- Lid over the greased jaw chamber of a gripper; keeps out coolant, chips and grinding dust.
- Datum: central axis; three arms at 0, 120 and 240°.
- Housing recess: 1.5 deep down to metal lands. Arms 40 wide; flats between them 35 from the axis; inner corners radius 10.
- Seal covers close the arms' ends 44.3 from the axis.
- M3 threads in the lands: on each arm at 23.2 and 39.2 out, 13.5 to either side; three more 15 from the axis at 60, 180, 300°.
- Mounting screws 37.5 from the axis at 60, 180, 300° need a clear radius of 6.
- Accessory seats, 8 across, 24.3 from the axis at the same angles, must stay reachable.
- A rubber gasket pushes up from channels between the lands; up to 0.5 bar inside.
- 300 a year.

A flat lid that coolant and chips hit all day suits stainless sheet: 304, laser-cut, tumbled to take off the burr, and passivated. No coating is needed that chips could scrape off.

The sheet is 1.5 mm thick, so it lies flush in the recess and no edge stands up for chips to catch. The outline stays 0.25 mm inside the recess and the arms' ends, which is enough for a laser-cut edge. The arms are therefore 39.5 mm wide and end 44.05 mm from the axis. Scallops of 6.25 mm radius clear the mounting screws.

Fifteen holes of 3.4 mm take the M3 screws. They hold the plate down on the lands close to the gasket, so the sheet has only short spans to bridge. Three 10 mm windows leave 1 mm round each accessory seat, and the plate stays on when an accessory is fitted.

The part in CadQuery (millimetres):

```python
"""Top plate."""

import math
import cadquery as cq

ARMS = (0, 120, 240)
FLANKS = (60, 180, 300)
CLEAR = {3: 3.4, 4: 4.5, 6: 6.6, 8: 8.5}
ARM_W = 44
ARM_END = 44.3
UPPER_FLANK = 37
FLANK_R = 8
SCALLOP_R = 6
RIM_W = 2
MOUNT_R = 37.5
PLATE_T = 1.5
PLATE_PLAY = 0.25  # for a laser-cut edge
TOP_M = 3
TOP_ROW_Y = 13.5
TOP_ROW_X = (23.2, 39.2)
TOP_INNER_R = 15
STAR_R = 24.3  # seats for an accessory such as a pressure star
STAR_WINDOW_D = 10


def turned(angle, x, y=0):
    """The point (x, y) of an arm or flank that faces along angle."""
    c, s = math.cos(math.radians(angle)), math.sin(math.radians(angle))
    return x * c - y * s, x * s + y * c


def from_axis(edge):
    center = edge.Center()
    return math.hypot(center.x, center.y)


TOP_SCREWS = [turned(a, x, y) for a in ARMS for x in TOP_ROW_X for y in (-TOP_ROW_Y, TOP_ROW_Y)] + [turned(a, TOP_INNER_R) for a in FLANKS]
STAR_SEATS = [turned(a, STAR_R) for a in FLANKS]
MOUNT_HOLES = [turned(a, MOUNT_R) for a in FLANKS]


def star_outline(end=ARM_END, inset=0):
    """Three arms with flat flanks between them; inset moves sides and flanks inward."""
    side, flank = ARM_W / 2 - inset, UPPER_FLANK - inset
    root = (flank - side * math.sin(math.radians(FLANKS[0]))) / math.cos(math.radians(FLANKS[0]))
    points = [turned(a, *p) for a in ARMS for p in ((root, -side), (end, -side), (end, side), (root, side))]
    return cq.Workplane("XY").polyline(points).close()


plate = star_outline(ARM_END - PLATE_PLAY, RIM_W + PLATE_PLAY).extrude(PLATE_T)

# the six corners where the arms meet the flanks
plate = plate.edges("|Z").sort(from_axis)[:6].fillet(FLANK_R + RIM_W + PLATE_PLAY)

# scallops, windows over the star's seats, and screw holes
plate = (
    plate.faces(">Z")
    .workplane(origin=(0, 0, 0))
    .pushPoints(MOUNT_HOLES)
    .hole(2 * (SCALLOP_R + PLATE_PLAY))
    .pushPoints(STAR_SEATS)
    .hole(STAR_WINDOW_D)
    .pushPoints(TOP_SCREWS)
    .hole(CLEAR[TOP_M])
)

result = plate
```
